In a robot's head, two cameras hang on an upright 3 mm bar but must look 22° below level. Each needs a spacer between its back and the bar. The camera is 29 mm square, with two M3 threads, 7 mm deep, at upper left and lower right seen from in front, 10 mm from its centre both ways, and a cable socket in the middle. The bar has a 17 mm cable hole and two 3.4 mm screw holes at upper right and lower left, again 10 mm both ways from where the camera's axis meets it. The angle must hold, because depth is measured from both pictures. Production is 100 spacers a year.

An adjustable bracket could slip and spoil the calibration, so I fix the angle in solid metal. The wedge is milled from 6061, 29 mm square like the camera, with the 22° face cut across it. It is 11.5 mm thick on the camera's axis, about 17 mm at the top and 5.6 mm at the bottom. A 17 mm bore lets the cable through.

The two pairs of screws use opposite diagonals, so they don't meet. The camera's screws sit in deep counterbores that leave 3 mm under the head; an M3 x 8 then has 5 mm in the camera. The bar's screws enter square to the bar, into threads 5.5 mm deep.

The lower of these lies toward the thin end. Its drill may go 6.5 mm deep and no further, since only about 1 mm then remains before the camera's seat.

The part in build123d (millimetres):

```python
"""Camera wedge. Origin: the camera's back."""

from build123d import *

DOWN = (Align.CENTER, Align.CENTER, Align.MAX)
PITCH = {2: 0.4, 2.5: 0.45, 3: 0.5, 4: 0.7, 5: 0.8, 6: 1, 8: 1.25, 10: 1.5}
CLEAR = {2.5: 2.9, 3: 3.4, 4: 4.5, 5: 5.5, 6: 6.6, 8: 9, 10: 11}
HEAD = {2.5: (4.5, 2), 3: (5.5, 2.5), 4: (7, 3), 5: (8.5, 4), 6: (10, 5), 8: (13, 6), 10: (16, 8)}  # ISO 4762: head, key


def tapped(d, depth, through=False):
    """A tapped hole at each current location; a blind one is drilled two pitches deeper."""
    Cylinder(d / 2, depth, align=DOWN, mode=Mode.SUBTRACT)
    if not through:
        Cylinder((d - PITCH[d]) / 2, depth + 2 * PITCH[d], align=DOWN, mode=Mode.SUBTRACT)


def bored(d, depth):
    Cylinder(d / 2, depth, align=DOWN, mode=Mode.SUBTRACT)


def counterbored(d, depth, sunk):
    bored(CLEAR[d], depth)
    bored(HEAD[d][0] + 1, sunk)


def facing(point, way):
    """The place at a point whose z looks along way."""
    return Plane(point, z_dir=way).location


CAMERA = 29
CAMERA_SCREWS = [(-10, 10), (10, -10)]
CAMERA_DIP, WEDGE, WEDGE_GRIP, WEDGE_THREAD = 22, 11.5, 3, 5.5  # each camera looks down from a wedge, so that the tilted head sees the whole table
CAMERA_SEAT = Rot(CAMERA_DIP, 0, 0) * Pos(0, -WEDGE, 0)  # from where its axis meets the bar


def camera_screws(y=0):
    return [facing((u, y, v), (0, 1, 0)) for u, v in CAMERA_SCREWS]


def wedge_threads():
    return [CAMERA_SEAT.inverse() * facing((-u, 0, v), (0, 1, 0)) for u, v in CAMERA_SCREWS]


with BuildPart() as wedge:
    Box(CAMERA, 2 * WEDGE, CAMERA, align=(Align.CENTER, Align.MIN, Align.CENTER))
    split(bisect_by=Plane(CAMERA_SEAT.inverse() * Plane.XZ.location))
    with Locations(facing((0, 2 * WEDGE, 0), (0, 1, 0))):
        bored(17, 2 * WEDGE)
    with Locations(*camera_screws(2 * WEDGE)):
        counterbored(3, 2 * WEDGE, 2 * WEDGE - WEDGE_GRIP)
    with Locations(*wedge_threads()):
        tapped(3, WEDGE_THREAD)

result = wedge.part
```
